This spring rewinds the rope of a pull starter. It lies in a flat chamber between a fixed arbor and a turning reel.

- Chamber: 8.7 mm high; the reel's wall is at 36.5 mm radius.
- Arbor: 12.5 mm radius, with a flat 7.1 mm from the axis. Beyond the flat stands a fixed tab, 3.8 mm wide, its faces 9.7 and 11.7 mm from the axis.
- Outer anchor: a bead on the reel, 3.8 mm thick with a round end, centred 38.7 mm from the axis and reached through a 1.6 mm gap in the wall. At rest it lies on the tab's radial line.
- Torque: at least 0.25 N m at rest, and at most 0.7 N m after four more turns of the reel.
- It must not wind solid within those four turns.
- 10,000 cycles, lightly oiled; 200,000 a year.

Spring strip of 0.6 x 8 mm fills the chamber's height with 0.7 mm to spare. About 2.8 m of it makes 18 turns at rest.

Stiffness is E b t³ / 12 L, about 0.068 N m per turn. Fitted 4.4 turns from free, the spring gives 0.30 N m at rest and just under 0.6 N m four turns later, at about 1,200 MPa. Strip of 0.5 mm with the same length and preload would give only 0.17 N m at rest.

Wound solid on the arbor the strip makes 22.8 turns. Full stroke needs 22, which leaves 0.8.

The first turn is an eye that fits the arbor, and its hook goes round the tab. The last turn lies on the reel's wall and hooks back round the bead. Both hooks have a 2.7 mm radius at mid-strip, too tight for hardened strip, so the ends are annealed before bending.

The part in CadQuery (millimetres):

```python
"""Spiral spring."""

import cadquery as cq

ARBOR_R = 12.5
STRIP_T, STRIP_W, SPIRAL_PITCH, SPIRAL_TURNS, HOOK_R, HOOK_LEG = 0.6, 8, 1.28, 18, 2.7, 4
SPIRAL_R = ARBOR_R + STRIP_T / 2 + 0.2  # the first turn is an eye that fits the arbor; the last lies on the reel's skirt
SPIRAL_RADII = [SPIRAL_R + (k + 0.5) * SPIRAL_PITCH / 2 for k in range(2 * SPIRAL_TURNS)]  # one for each half turn

# where the strip's middle line crosses the x axis, from the inner hook to the outer one
crossings = [SPIRAL_R - 2 * HOOK_R, SPIRAL_R]
for k, radius in enumerate(SPIRAL_RADII):
    crossings.append(crossings[-1] + (2 * radius if k % 2 else -2 * radius))
crossings.append(crossings[-1] + 2 * HOOK_R)


def side(offset):
    """Crossings of one side of the strip; the strip runs down and up the x axis by turns."""
    return [x + (-offset if i % 2 else offset) for i, x in enumerate(crossings)]


def arc_middle(xs, i):
    """Middle of the half circle between crossings i and i + 1."""
    radius = abs(xs[i + 1] - xs[i]) / 2
    return (xs[i] + xs[i + 1]) / 2, radius if i % 2 else -radius


left, right = side(STRIP_T / 2), side(-STRIP_T / 2)
arcs = range(len(crossings) - 1)

outline = cq.Workplane("XY").moveTo(left[0], HOOK_LEG).lineTo(left[0], 0)
for i in arcs:
    outline = outline.threePointArc(arc_middle(left, i), (left[i + 1], 0))
outline = outline.lineTo(left[-1], -HOOK_LEG).lineTo(right[-1], -HOOK_LEG).lineTo(right[-1], 0)
for i in reversed(arcs):
    outline = outline.threePointArc(arc_middle(right, i), (right[i], 0))

result = outline.lineTo(right[0], HOOK_LEG).close().extrude(STRIP_W)
```
